A filled bath stands in its cradle on two thin folded uprights, which give way easily fore and aft. One part on each flank has to stop that sway. Datum, in mm: x from the centre line, y forward from the deck's rear edge, z up from the bench.
- Base and cradle both have their flanks at x ±112. The cabinet's sides begin at x ±118.
- The base has M4 threads at y 52 and 140, z 20.5.
- The cradle has 4.1 mm holes at y 52 and 140, z 279. Foam later covers their inner side.
- The bath and cradle are lowered onto the uprights as one finished unit.
- Load: allow the bath's full weight, 220 N, fore and aft, shared by two.
- Side vents begin at y 153.75.
- On the left, two cables need push-in mounts, in 4.8 mm holes at (y, z) 64, 140; 52, 128; 135, 57; 120, 44.
- 3,000 a year, two per bath.

A flat plate is stiff in its own plane, which is the only direction that matters here. This one is laser-cut from 1.5 mm galvanised steel, 106 x 276.5 mm, with no bends.

Each plate takes 110 N. With half the height between its fixings as lever, the bending is 110 x 129 = 14,200 Nmm. At the row of screw holes the section modulus is about 2,200 mm³, so the stress is only 6 MPa. The thin plate leaves 4.5 mm to the cabinet's side for the screw heads.

The top holes are 4.1 mm, for rivets set in the cradle before the foam shuts off its inside. The lower ones are 5.5 mm for M4 screws, so they still meet the base's threads when the bath comes down slightly off.

The front edge ends at y 149, short of the side vents. Both flanks use the same plate, and the right one's cable holes stay empty.

CAD program (CadQuery, mm):

```python
"""Brace, drawn flat: X is the brief's y, Y its z and Z its x. The origin is the plate's middle, at y 96, z 149.75."""

import cadquery as cq

THICK = 1.5
WIDE = 5.5
RIVET_HOLE = 4.1
BASE_Z, CRADLE_Z = 10, 268


def pairs(x, *ys):
    return [(side * x, y) for y in ys for side in (-1, 1)]


BRACE_SCREWS, BRACE_RIVETS = [[(y, z) for y in (52, 140)] for z in (BASE_Z + 10.5, CRADLE_Z + 11)]  # y and z
TIE_HOLE = 4.8
TIES = {  # push-in tie mounts: y and z
    "cord drop": (64, 140), "cord side": (135, 57),
    "link drop": (52, 128), "link side": (120, 44),
}

(y0, z0), (y1, z1), edge = BRACE_SCREWS[0], BRACE_RIVETS[1], 9
brace = (
    cq.Workplane("XY")
    .rect(y1 - y0 + 2 * edge, z1 - z0 + 2 * edge)
    .extrude(THICK)
    .edges("|Z")
    .fillet(4)
)
brace = (
    brace
    .pushPoints(pairs((y1 - y0) / 2, (z0 - z1) / 2))
    .circle(WIDE / 2)
    .cutThruAll()
    .pushPoints(pairs((y1 - y0) / 2, (z1 - z0) / 2))
    .circle(RIVET_HOLE / 2)
    .cutThruAll()
    .pushPoints([(y - (y0 + y1) / 2, z - (z0 + z1) / 2) for y, z in TIES.values()])
    .circle(TIE_HOLE / 2)
    .cutThruAll()
)

result = brace
```
